Design the compound gear before the last stage of a model servo. It runs at about 250 rpm and sees 36 mN m when the output is jammed. Heights are in mm from its underside.

- Shaft: fixed steel pin, 1.2 across.
- Both mates stand at +x, centre distance 5.72, pressure angle 20 degrees.
- Input: 10 teeth, module 0.25, profile shift 0.3, up to height 2.35; reduction 35:10.
- Output: 24 teeth, module 0.35, profile shift −0.05, from 2.35 to 6.25; reduction 24:8.
- Below, it rests on the end of another gear on the pin, and a wheel overlaps it 0.35 below.
- Above, a fixed ceiling at 6.5; leave 0.15 of end play.
- Side walls 4.9 from the axis. From 3.45 up, the cover closes to a round pocket of radius 2.02 about the axis, open toward the output mate.
- Greased, dry air, 200,000 a year.

The upper pinion settles this gear. At stall it carries 36 / 1.43 = 25 N, at times on a single tooth, so it gets the coarser module, 0.35, and its teeth cover the mate's whole 3.9 mm face. A profile shift of +0.35 thickens their roots and limits undercut. That leaves 0.49 mm of wall between the tooth gaps and the bore.

The 35-tooth wheel is 2 mm thick with a tip radius of 4.63 mm, inside the walls. The upper pinion's tips reach 1.87 mm and clear the pocket round them by 0.15 mm. Wheel and pinion are one PA6 moulding, so the torque crosses no joint.

A ring 0.1 mm high on the top end, smaller than the tooth roots, is all that can touch the ceiling, so the teeth don't rub there. It ends at 6.35 mm, which gives the 0.15 mm of end play.

The bore has 0.03 mm of play on the pin. The gate mark sits in a recess 0.7 mm deep under the web.

The part in CadQuery (millimetres):

```python
"""Third gear."""

import cadquery as cq
from math import acos, cos, degrees, pi, radians, sin, tan

LEAD_IN, EASE = 0.3, 0.1  # chamfers that guide a piece in; small breaks and gaps
RUNNING = 0.03  # play of the bore on the pin
PRESSURE_ANGLE, ROOT_ROUNDING = 20, 0.3  # the rounding reaches so many modules up the flank
WHEEL_THINNING = 0.005
WHEEL_3 = (0.25, 35, 0, 1, 1.25)
PINION_3 = (0.35, 8, 0.35, 1, 1.2)
FACE_1, FACE_2, FACE_3, OUTPUT_FACE = 0.7, 1, 2, 3.9
WHEEL_GAP = 0.35
THRUST_H = 0.1  # ring on a gear's upper end
GEAR_1_Z = 16.5  # the gears' undersides, counted from the servo's underside; the part itself is built up from 0
GEAR_2_Z = GEAR_1_Z + FACE_1 + WHEEL_GAP
GEAR_3_Z = GEAR_2_Z + FACE_2 + WHEEL_GAP
OUTPUT_Z = GEAR_3_Z + FACE_3 + WHEEL_GAP
STACK_TOP = OUTPUT_Z + OUTPUT_FACE + THRUST_H
WEB_RECESS = (3.4, 7)
RECESS_3 = 0.7
PIN_D = 1.2


def level(z):
    return cq.Workplane("XY", origin=(0, 0, z))


def is_wheel(gear):
    return gear != PINION_3


def tip_radius(gear):
    module, teeth, shift, addendum, _ = gear
    return module * (teeth / 2 + shift + addendum)


def root_radius(gear):
    module, teeth, shift, _, dedendum = gear
    return module * (teeth / 2 + shift - dedendum)


def toothed(gear, z, mate):
    """Involute teeth with fully rounded roots. A pinion turns a tooth toward its mate's side, a wheel a gap."""
    module, teeth, shift, *_ = gear
    involute = lambda angle: tan(angle) - angle
    alpha, step = radians(PRESSURE_ANGLE), 360 / teeth
    base, tip, root = module * teeth / 2 * cos(alpha), tip_radius(gear), root_radius(gear)
    foot = max(base, root + ROOT_ROUNDING * module)
    thickness = pi / 2 + 2 * shift * tan(alpha) - is_wheel(gear) * WHEEL_THINNING / module
    half = lambda r: degrees(thickness / teeth + involute(alpha) - involute(acos(base / r)))
    at = lambda r, angle: (r * cos(radians(angle)), r * sin(radians(angle)))
    flank = [foot + part * (tip - foot) for part in (0, 0.15, 0.4, 0.7, 1)]
    first = mate + is_wheel(gear) / 2 * step
    outline = level(z).moveTo(*at(foot, first - half(foot)))
    for k in range(teeth):
        middle = first + k * step
        outline = (
            outline.spline([at(r, middle - half(r)) for r in flank[1:]], includeCurrent=True)
            .lineTo(*at(tip, middle + half(tip)))
            .spline([at(r, middle + half(r)) for r in flank[-2::-1]], includeCurrent=True)
            .threePointArc(at(root, middle + step / 2), at(foot, middle + step - half(foot)))
        )
    return outline.close()


def lead_in(d, z, way, flare=LEAD_IN / 2):
    """The cone that chamfers the mouth at z of a bore that runs from there up (1) or down (-1)."""
    return (
        cq.Workplane("XZ")
        .polyline([(0, z), (d / 2 + flare, z), (d / 2, z + way * LEAD_IN), (0, z + way * LEAD_IN)])
        .close()
        .revolve(360, (0, 0, 0), (0, 1, 0))
    )


wheel = WHEEL_3
face = FACE_3
pinion = PINION_3
height = STACK_TOP - GEAR_3_Z
shaft_d = PIN_D
mates = (0, 0)
recess = RECESS_3
ring = THRUST_H

bore = (shaft_d + RUNNING) / 2
inner, outer = WEB_RECESS[0] / 2, WEB_RECESS[1] / 2
slope = recess / tan(radians(60))
web_recess = (
    cq.Workplane("XZ")
    .polyline([(inner, 0), (outer, 0), (outer - slope, recess), (inner + slope, recess)])
    .close()
    .revolve(360, (0, 0, 0), (0, 1, 0))
)

result = (
    toothed(wheel, 0, mates[0])
    .extrude(face)
    .union(toothed(pinion, face, mates[1]).extrude(height - face - ring))
    .union(level(height - ring).circle(root_radius(pinion) - EASE / 2).extrude(ring))
    .cut(web_recess)
    .cut(level(0).circle(bore).extrude(height))
    .cut(lead_in(2 * bore, 0, 1, EASE))
)
```
